A trolley's push handle has two legs that must come out for shipping. Each stands in one of these, at a corner of the steel frame. Heights are from the frame's rim.

- The frame's two uprights stand 16 mm from the leg's axis. Its ledge, 4 mm thick with a 32 mm hole, has its top 31 mm down.
- The leg is 25.16 mm in diameter over its coating. Its foot, a flat ring of 23 mm outside and 16 mm inside, stands 38 mm down.
- An M12 screw from below, with a 21 mm head, clamps the foot with 33 kN.
- The leg must slide in by hand, with less than 1 mm of play.
- Nothing may stand above the rim. A castor's fork swings past 57 mm down.
- Handle moment at the foot: up to 180 N m.
- Unused ones must not hold water.
- Four per trolley, 8,000 a year.

A cup welded into the corner turns the handle's moment into load on the ledge and both uprights. I turn it from S355 bar, since bore and floor cut in one chucking come out square to each other, and the foot needs a square seat.

The outside is 31.7 mm, which drops into the 32 mm hole and leaves 0.15 mm to each upright for welding. The bore is 25.8 mm, so the leg has 0.64 mm of play. The remaining wall has a section modulus of 1,755 mm³, and 180 N m gives 103 MPa.

The floor is 4 mm thick. Screw head and foot ring overlap on opposite sides of it, so it is mainly squeezed. Its 13 mm hole passes the screw and drains an empty socket. A 1.5 mm lead-in at the mouth guides the leg. Bore and floor are masked from the powder coat, because paint under the foot would let the clamp go slack.

The model, in FreeCAD:

```python
"""Socket."""

import FreeCAD as App
import Part
from FreeCAD import Vector

FIT_UP = 0.15  # weld gap beside a member that drops in between others
SOCKET_HOLE, SOCKET_H, SOCKET_EDGE = 32, 42, 1
SOCKET_D = SOCKET_HOLE - 2 * FIT_UP
SOCKET_BORE, SOCKET_DEPTH, SOCKET_LEAD = 25.8, 38, 1.5  # bore and floor are masked and greased: 0.64 of play on the coated leg
RETAINER_HOLE = 13

body = Part.makeCylinder(SOCKET_D / 2, SOCKET_H, Vector(0, 0, -SOCKET_H))
bottom_edges = [e for e in body.Edges if e.BoundBox.ZMax < -SOCKET_H + 0.01]
body = body.makeChamfer(SOCKET_EDGE, bottom_edges)

bore = Part.makeCylinder(SOCKET_BORE / 2, SOCKET_DEPTH, Vector(0, 0, -SOCKET_DEPTH))
lead = Part.makeCone(SOCKET_BORE / 2, SOCKET_BORE / 2 + SOCKET_LEAD, SOCKET_LEAD, Vector(0, 0, -SOCKET_LEAD))
retainer = Part.makeCylinder(RETAINER_HOLE / 2, SOCKET_H + 2, Vector(0, 0, -SOCKET_H - 1))

result = body.cut(bore).cut(lead).cut(retainer).removeSplitter()
Part.show(result)
```
